This is the lid of a small block on the back of the wrist, where five air lines for a training glove are gripped and spread toward the digits. Pressing it down must clamp the lines. It has to come off again for repair, and nothing on top may scratch or catch.

Measure from the middle of the block, in the plane of the lines' centres, x toward the elbow. The tray below has a rim of 28 × 48 mm with 4 mm corners. At x = 6, y = ±17.6 it has posts for 2.2 mm thread-forming screws, 9.5 mm long with heads 4.2 mm across and 1.8 mm high. A pin 3.6 mm across and 0.8 mm high stands on each post.

The tray grips the 5 mm lines at x = 6 and at x = 14, 5.4 mm apart. At x = −13.2 they pass out 8.3 mm apart, fanned by 18° from one to the next. Up to 6 N may tug at the lines together. Yearly need: 20,000.

The lid has to mirror the tray's grip. A cross rib at x = 6 and the rear wall carry half-round notches of 4.6 mm diameter, which squeeze the 5 mm lines as the screws close the rims. The front mouths only guide the lines. They go square through the wall between lips of 1 mm radius, and are 5.4, 5.8 and 7.1 mm across, from the middle one outward, which leaves each line 0.4 mm of play across its slant. Mouths of 5.2 mm along the lines, flared with a 15 mm radius, would have sharp edges: across the thin wall that flare opens the middle mouth by only 0.02 mm a side, and the outermost mouths, 36° from square, would keep edges of about 50° where their lines bend. These could chafe the lines. On the round lips a line can lean sideways by 44° from square inside the wall, and by 58° outside, before it meets what is left of an edge, which is blunt, over 130°. The lines bend sideways and bear right where the rims meet, so the tray's designer is asked to give the tray's halves of the mouths the same widths and lips.

It is 6.8 mm high with 1.6 mm walls. That leaves 2.7 mm over the lines, where they change from one spacing to the other.

Each screw stands in a 7 mm post. Its head sits 4 mm down in a well, so it ends 2.2 mm below the surface. Under the head 1.8 mm of solid plastic remains above the 3.8 mm bore that drops over the tray's pin.

ABS, injection moulded and parted at the rim, suits the shape: the walls lean 2°, and the outer top edge is rounded by 2 mm.

The model, in CadQuery:

```python
"""Wrist block cover."""

import math
import cadquery as cq

TUBE_D = 5
BLOCK_L = 28
BLOCK_COVER_H = 6.8
BLOCK_W, BLOCK_R, BLOCK_WALL, BLOCK_RIB_X, BLOCK_SCREW_Y, BLOCK_SEAT = 48, 4, 1.6, 6, 17.6, 2.8
LINE_PITCH, LINE_SQUEEZE = 5.4, 0.4
FAN_PITCH, FAN, BELL_R, BELL_PLAY = 8.3, 18, 1, 0.2  # the lines fan out through the front wall, so far and so many degrees apart, between lips of this radius, with so much play a side
LINES = ("thumb", "index", "middle", "ring", "little")
DRAFT = 0.7
SMALL_SCREW = (2.2, 4.2, 1.8)
CLEAR = 0.3


def post(at, z0, z1, d, draft=DRAFT):
    """A round boss or hole, d across at z1 and wider toward z0."""
    high = abs(z1 - z0)
    root = d / 2 + high * math.tan(math.radians(draft))
    return cq.Workplane(obj=cq.Solid.makeCone(root, d / 2, high, cq.Vector(*at, z0), cq.Vector(0, 0, z1 - z0)))


def rib(at, size, z0, z1, draft=DRAFT):
    """A rib that has that size at its top z1, and grows toward its root z0."""
    grow = 2 * abs(z0 - z1) * math.tan(math.radians(draft))
    return (
        cq.Workplane("XY", origin=(*at, z1))
        .rect(*size)
        .workplane(offset=z0 - z1)
        .rect(size[0] + grow, size[1] + grow)
        .loft(ruled=True)
    )


def tub(length, width, radius, height, draft, edge):
    """A solid with round corners that narrows from its rim to its rounded end."""
    outline = cq.Sketch().rect(length, width).vertices().fillet(radius)
    return (
        cq.Workplane("XY")
        .placeSketch(outline)
        .extrude(height, taper=draft)
        .faces(">Z")
        .edges()
        .fillet(edge)
    )


BLOCK_SCREWS = [(BLOCK_RIB_X, -BLOCK_SCREW_Y), (BLOCK_RIB_X, BLOCK_SCREW_Y)]


def bell_mouth(lane):
    """A way square through the front wall, between round lips, and wide enough for a line that passes at its slant."""
    ring = (TUBE_D / 2 + BELL_PLAY + BELL_R) / math.cos(math.radians(lane * FAN))  # radius to the middle of the lip
    rim = ring - 0.3 * BELL_R
    lip = math.sqrt(BELL_R**2 - (ring - rim) ** 2)
    return (
        cq.Workplane("XZ")
        .moveTo(-TUBE_D, 0)
        .lineTo(TUBE_D, 0)
        .lineTo(TUBE_D, rim)
        .lineTo(lip, rim)
        .threePointArc((0, ring - BELL_R), (-lip, rim))
        .lineTo(-TUBE_D, rim)
        .close()
        .revolve(360, (0, 0, 0), (1, 0, 0))
        .translate(((BLOCK_WALL - BLOCK_L) / 2 + 0.1, lane * FAN_PITCH, 0))  # a little inward, as the wall leans
    )


def block_half(height):
    """A shell. Its rib and its rear wall grip the lines where they run straight, in notches a little smaller than they are; the front wall only guides them."""
    floor = height - BLOCK_WALL
    notches = (
        cq.Workplane("YZ")
        .rarray(LINE_PITCH, 1, len(LINES), 1)
        .circle((TUBE_D - LINE_SQUEEZE) / 2)
        .extrude(BLOCK_L)
    )
    half = (
        tub(BLOCK_L, BLOCK_W, BLOCK_R, height, 2, 2)
        .cut(tub(BLOCK_L - 2 * BLOCK_WALL, BLOCK_W - 2 * BLOCK_WALL, BLOCK_R - BLOCK_WALL, floor, 2, 0.6))
        .union(rib((BLOCK_RIB_X, 0), (1, 2 * BLOCK_SCREW_Y), (floor + height) / 2, 0, 0.5))
        .cut(notches)
    )
    for lane in range(-2, 3):
        half = half.cut(bell_mouth(lane))
    return half


cover = block_half(BLOCK_COVER_H)
for at in BLOCK_SCREWS:
    cover = (
        cover.union(post(at, BLOCK_COVER_H - 1, 0, 7))
        .cut(post(at, -1, 1, 3.8))
        .cut(cq.Workplane("XY").center(*at).circle((SMALL_SCREW[0] + CLEAR) / 2).extrude(BLOCK_SEAT + 1))
        .cut(post(at, BLOCK_COVER_H + 1, BLOCK_SEAT, SMALL_SCREW[1] + 0.3, 1))
    )

result = cover
```
